- Two of these hang across a pool robot's belly, before and behind its intakes, and wall the channel from which it sucks. 40,000 a year.
- Datum: the pool floor and the robot's middle plane.
- Each is held in a slot of the belly lid. The slot's top is 21 mm above the floor out to 109 mm from the middle, climbs to 29.8 mm at 112.5 mm, and runs level to 139 mm, where the slot's ends are open. The lid's underside runs on beyond them at the same 29.8 mm.
- The slot's mouth lies 16 mm above the floor in the middle part and 23.8 mm in the outer parts. It is 1.8 mm wide at the lowest mouth and narrows to 1.55 mm at the highest top.
- Leave at least 5 mm above the floor for leaves, and give way to steps and drains.
- Chlorinated water; replaceable by hand.

A strip that must yield to obstacles and sit in a narrow slot can be plain rubber sheet. EPDM stands up to chlorinated water, and a flat outline needs only a cutting die.

The sheet is 2 mm thick. The slot squeezes it by 10 to 22%, which holds it without screws or glue, and a hand can still pull it out. Its upper edge follows the slot's top, so it seats along its whole width of 282 mm. The slot grips all of it but the last 2 mm at each end, which stand out of the slot's open ends.

The lower edge hangs 7 mm above the floor and is 234 mm long. In the middle 9 mm of rubber stand free below the slot, and this is the part that bends over a step. The ends slope up from the lower edge to the outer corners. The outline is symmetrical, so the strip fits either way round and in either slot.

CAD program (CadQuery, mm):

```python
"""Skirt. Two rubber strips wall the suction channel."""

import cadquery as cq

SUCTION_W = 300
WALL = 2.2
FLOOR_Z = 33
OPENING = (-12, 192, 236, 5)  # middle, length, width, corner
LID_W = SUCTION_W - 10
LID_Z = FLOOR_Z - 1
TRAY_Z = 21
SKIRT_T = 2
SKIRT_Z = 7
TRAY_R = 23
TRAY = (OPENING[1] - 14, OPENING[2] - 14, TRAY_R)
FLANGE_Z = LID_Z - WALL


def skirt_outline():
    """Corners (y, z) of a skirt where it stands: its top follows the lid's underside."""
    inner, end = TRAY[1] / 2 - 4, LID_W / 2 - 4
    half = [(inner + 2, TRAY_Z), (inner + 5.5, FLANGE_Z), (end, FLANGE_Z), (end, FLANGE_Z - 2), (LID_W / 2 - 28, SKIRT_Z)]
    return [*half[::-1], *((-y, z) for y, z in half)]


skirt = cq.Workplane("YZ").polyline(skirt_outline()).close().extrude(SKIRT_T / 2, both=True)

result = skirt
```
